Six wires to a motor and its encoder plug into a small robot's circuit board here, and the plug must go in only one way round. Taking the middle of the pin row as datum, the six pins are 0.64 mm square at 2.5 mm pitch and are soldered into the board; the plug's nose is 4.15 x 15.8 mm, with two ribs 1 mm wide on one long side, 6.25 mm either way from the datum, that stand out 0.8 mm and begin 1.5 mm above its end, and a wider head begins 6.8 mm above its end. The contacts need 4 mm of pin and carry up to 0.7 A. Ten housings a year go into robots used indoors.

A shroud round the pins guides the plug and guards them. It is moulded in PA66, which insulates, is tough enough for repeated plugging and stands brief soldering heat; at ten a year it is a catalogue part.

The floor is 2 mm thick and grips the six pins in 0.64 mm square holes. Above it a cavity of 4.25 x 15.9 mm gives the plug 0.05 mm play on each side. The walls are 0.75 mm, which makes the housing 5.75 x 17.4 mm.

It stands 7 mm high, so the cavity is 5 mm deep. The rim ends 1 mm above the 4 mm pins, and stays below the plug's head.

Two slots, 1.2 mm wide, open one long wall from 1 mm above the floor to the rim. They take the plug's ribs; turned round, the ribs meet a closed wall.

CAD program (CadQuery, mm):

```python
"""Motor socket."""

import cadquery as cq

# XH
pitch = 2.5
end = 2.45
thick = 5.75
high = 7
wall = 0.75
floor = 2
pin = 0.64


def row(ways, pitch):
    return [(k - (ways - 1) / 2) * pitch for k in range(ways)]


def jst_length(ways):
    return (ways - 1) * pitch + 2 * end


ways = 6

length = jst_length(ways)

cavity = (
    cq.Workplane("XY", origin=(0, 0, floor))
    .rect(thick - 2 * wall, length - 2 * wall)
    .extrude(high)
)
slots = (
    cq.Workplane("XY", origin=(0, 0, floor + 1))
    .pushPoints([(thick / 2, y) for y in row(2, (ways - 1) * pitch)])
    .rect(thick / 2, 1.2)
    .extrude(high)
)
pins = (
    cq.Workplane("XY")
    .pushPoints([(0, y) for y in row(ways, pitch)])
    .rect(pin, pin)
    .extrude(floor)
)

socket = (
    cq.Workplane("XY")
    .rect(thick, length)
    .extrude(high)
    .cut(cavity)
    .cut(slots)
    .cut(pins)
)

result = socket
```
